- The sliding column carries the whole upper frame of a child's gait trainer and sets its height.
- Datum: top edge of the fixed guide, with the column at its lowest. It rises 170 mm from there.
- The guide's opening is 40.7 x 70.7 mm. Its bearing strips run from 3 to 222 mm below the edge, and at least 140 mm of column must stay on them.
- A fixed cross piece lies inside the guide; its top is 316 mm below the edge.
- A 22 mm gas spring stands inside the column.
- A plug 8 mm thick, bonded into the column's foot, keeps the walls square where the strips press on them. The gas spring passes through its slot of 26 x 48 mm.
- The head's plates clamp the 70 mm sides against two inner blocks, 179 and 225 mm above the edge. Each block takes M6 screws 22 mm before and behind the axis. A 2 mm wire enters at 203 mm.
- Bending up to 500 Nm in the 70 mm direction.
- 100 needed yearly.

Sliding, bending and a gas spring inside all point to a box section. I take 40 x 70 mm in 6061, sawn, drilled and hard anodised for the sliding faces.

With a 2 mm wall the section modulus is about 7,700 mm³, so 500 Nm gives 65 MPa, or 72 MPa across the screw holes. The inside is 36 x 66 mm and leaves 7 mm on each side of the gas spring, or 2 mm in the plug's slot.

Length follows from the two ends of travel. At the lowest setting the foot is 315 mm below the guide's edge, 1 mm above the cross piece. At the highest it is still 145 mm below, so 142 mm bears on the strips. The top reaches 261 mm above the edge, past the upper block. That makes 576 mm.

The screw holes are 6.6 mm, for M6 clearance, and an 8.5 mm hole through both sides leaves room for the wire and a grommet.

The model, in build123d:

```python
"""Column.

z = 0 is its foot, which lies 315 mm below the guide's edge at the lowest setting.
COLUMN_Z, COLUMN_TOP, BLOCK_Z and RELEASE_Z are heights above the floor, with the column raised 80 mm from there.
"""

from build123d import *

SIDES = (-1, 1)  # before the axis, then behind it
CLEAR = {2.5: 2.9, 3: 3.4, 4: 4.5, 5: 5.5, 6: 6.6, 8: 8.5, 12: 13}
TUBE_R = 4
COLUMN_W, COLUMN_D, COLUMN_WALL, COLUMN_Z, COLUMN_TOP = 40, 70, 2, 190, 766
BLOCK_Z = (684, 730)
BLOCK_PITCH = 44
RELEASE_Z = 708
X = Vector(1, 0, 0)


def facing(point, way, across=None):
    """A place whose z axis points along way."""
    return Plane(origin=point, x_dir=across, z_dir=way).location


def drill_across(places, d, length):
    """Holes that run both ways from each place."""
    with Locations(*places):
        Cylinder(d / 2, length, mode=Mode.SUBTRACT)


def box_section(w, h, wall, plane=Plane.XY, radius=TUBE_R):
    with BuildSketch(plane) as face:
        RectangleRounded(w, h, radius)
        RectangleRounded(w - 2 * wall, h - 2 * wall, radius - wall, mode=Mode.SUBTRACT)
    return face.sketch


with BuildPart() as column:
    extrude(box_section(COLUMN_W, COLUMN_D, COLUMN_WALL), COLUMN_TOP - COLUMN_Z)
    drill_across([facing((0, s * BLOCK_PITCH / 2, z - COLUMN_Z), X) for z in BLOCK_Z for s in SIDES], CLEAR[6], COLUMN_W)
    drill_across([facing((0, 0, RELEASE_Z - COLUMN_Z), X)], 8.5, COLUMN_W)

result = column.part
```
